Three of these clamp an eyepiece in its holder, working through a thin bronze band so that the barrel isn't marked. Each runs in a radial M4 hole through the holder's wall, from 20 mm off the optical axis on the outside to 16.6 mm inside, where its tip meets the band. It must then push the band in by up to 0.7 mm.

Along the axis, a camera thread begins 5.5 mm from the hole's centre on one side and has to stay free; on the other side a flange stands 13.1 mm away. Gloved fingers turn the screws at night, down to -20 C, and the three together must hold a 1 kg eyepiece that pulls straight out. At 1,500 units a year that makes 4,500 pieces.

Grip and a clean thread matter most, so I turn it from drawn, straight-knurled brass rod and plate it with nickel-chrome. The knurl then runs the whole length of the head and needs no operation of its own.

The head is 10 mm across, as large as fits with 0.5 mm left to the camera thread, and 6.5 mm long for a gloved grip. The M4 shank is 7.5 mm long: with the tip on the band, 4.1 mm remain under the head, so it still has 3.4 mm in hand after the full 0.7 mm push. A 0.5 mm chamfer leads the tip into the thread.

A finger torque of 0.1 N m gives about 100 / (0.2 x 4) = 125 N a screw. With friction of 0.15, three hold some 56 N against the eyepiece's 10 N, an estimate to be tested.

The model, in CadQuery:

```python
"""Thumbscrew: the underside of its head lies at z = 0, and its shank points down, toward the optical axis."""

import math

import cadquery as cq

LEAD = 0.5
THUMB_HEAD_D, THUMB_HEAD_L, THUMB_TEETH, THUMB_D, THUMB_L = 10, 6.5, 30, 4, 7.5
KNURL_DEPTH, KNURL_ROUND, HEAD_EDGE = 0.5, 0.3, 0.4  # the knurl's depth is before rounding


def knurl_section(d, teeth):
    """Straight-knurled rod, d over its rounded crests."""
    step = math.pi / teeth
    root = d / 2 - KNURL_DEPTH
    # rounding lowers the crests, so the whole section is scaled back up to d
    half_angle = math.atan2(root * math.sin(step), d / 2 - root * math.cos(step))
    crest = d / 2 - KNURL_ROUND * (1 / math.sin(half_angle) - 1)
    scale = d / 2 / crest

    points = []
    for k in range(2 * teeth):
        r = scale * (d / 2 - KNURL_DEPTH * (k % 2))
        points.append((r * math.cos(step * k), r * math.sin(step * k)))
    return cq.Sketch().polygon(points + points[:1]).vertices().fillet(scale * KNURL_ROUND).reset()


def knurled_head(d, length, teeth):
    # chamfer across the knurl
    edge = (
        cq.Workplane("XZ")
        .polyline([
            (d / 2 - HEAD_EDGE, length),
            (d / 2 + HEAD_EDGE, length - 2 * HEAD_EDGE),
            (d / 2 + HEAD_EDGE, length),
        ])
        .close()
        .revolve(360, (0, 0, 0), (0, 1, 0))
    )
    return cq.Workplane("XY").placeSketch(knurl_section(d, teeth)).extrude(length).cut(edge)


head_d = THUMB_HEAD_D
head_l = THUMB_HEAD_L
teeth = THUMB_TEETH
d = THUMB_D
length = THUMB_L

head = knurled_head(head_d, head_l, teeth)
screw = (
    cq.Workplane("XY")
    .circle(d / 2)
    .extrude(-length)
    .faces("<Z")
    .edges()
    .chamfer(LEAD)
    .union(head)
)

result = screw
```
